In a spring-applied holding brake, this plate is pushed against a friction disc by springs and pulled off it by a magnet. The magnet's face is 70 mm across with a 22 mm bore, and its coil groove lies between radii 18.5 and 26.5 mm. The motor's shaft, 20 mm in diameter, turns in the middle of magnet and plate. Six springs push with 344 N in all, on a radius of 30.5 mm. On the other side the disc's lining spans diameters 35 to 54 mm. Three spacers, 5.95 mm across, stand on the same 30.5 mm radius at 90, 210 and 330 degrees; they guide the plate over its 0.2 mm travel and take 2.2 N m from it. At release, 0.63 mWb must cross from inner to outer pole. The brake reaches about 120 °C. We build 10,000 a year.

Flux and flatness decide this piece. S235 mild steel conducts the field well and can be blanked. Both faces are then ground, because thickness enters directly into a 0.2 mm air gap; it is held to ±0.01 mm. Blackening finishes it.

The flux is densest where it leaves the inner pole, at radius 18.5 mm. A thickness of 3.8 mm gives 2π × 18.5 × 3.8 = 442 mm² there, so 0.63 mWb makes 1.4 T, short of saturation. The plate is 70 mm across and its bore 23 mm, so it covers both poles almost fully and clears the shaft by 1.5 mm all round.

Three open notches, 6.05 mm wide, slide on the spacers with 0.1 mm of play. That lets the plate turn by 0.2 degrees at most. The 2.2 N m puts only 24 N on each notch. Being open at the rim, the notches are cut in the same stroke as the outline.

CAD program (CadQuery, mm):

```python
"""Brake armature."""

import cadquery as cq

BRAKE_D = 70
ARMATURE_T = 3.8
ARMATURE_BORE = 23
BRAKE_PITCH_R = 30.5
SPACER_ANGLES = (90, 210, 330)
ARMATURE_NOTCH_W = 6.05

# the notches slide on the spacers, which take the braking torque
notches = (
    cq.Workplane("XY")
    .polarArray(BRAKE_D / 2, SPACER_ANGLES[0], 360, 3)
    .slot2D(BRAKE_D - 2 * BRAKE_PITCH_R + ARMATURE_NOTCH_W, ARMATURE_NOTCH_W)
    .extrude(ARMATURE_T)
)

armature = (
    cq.Workplane("XY")
    .circle(BRAKE_D / 2)
    .circle(ARMATURE_BORE / 2)
    .extrude(ARMATURE_T)
    .cut(notches)
)

result = armature
```
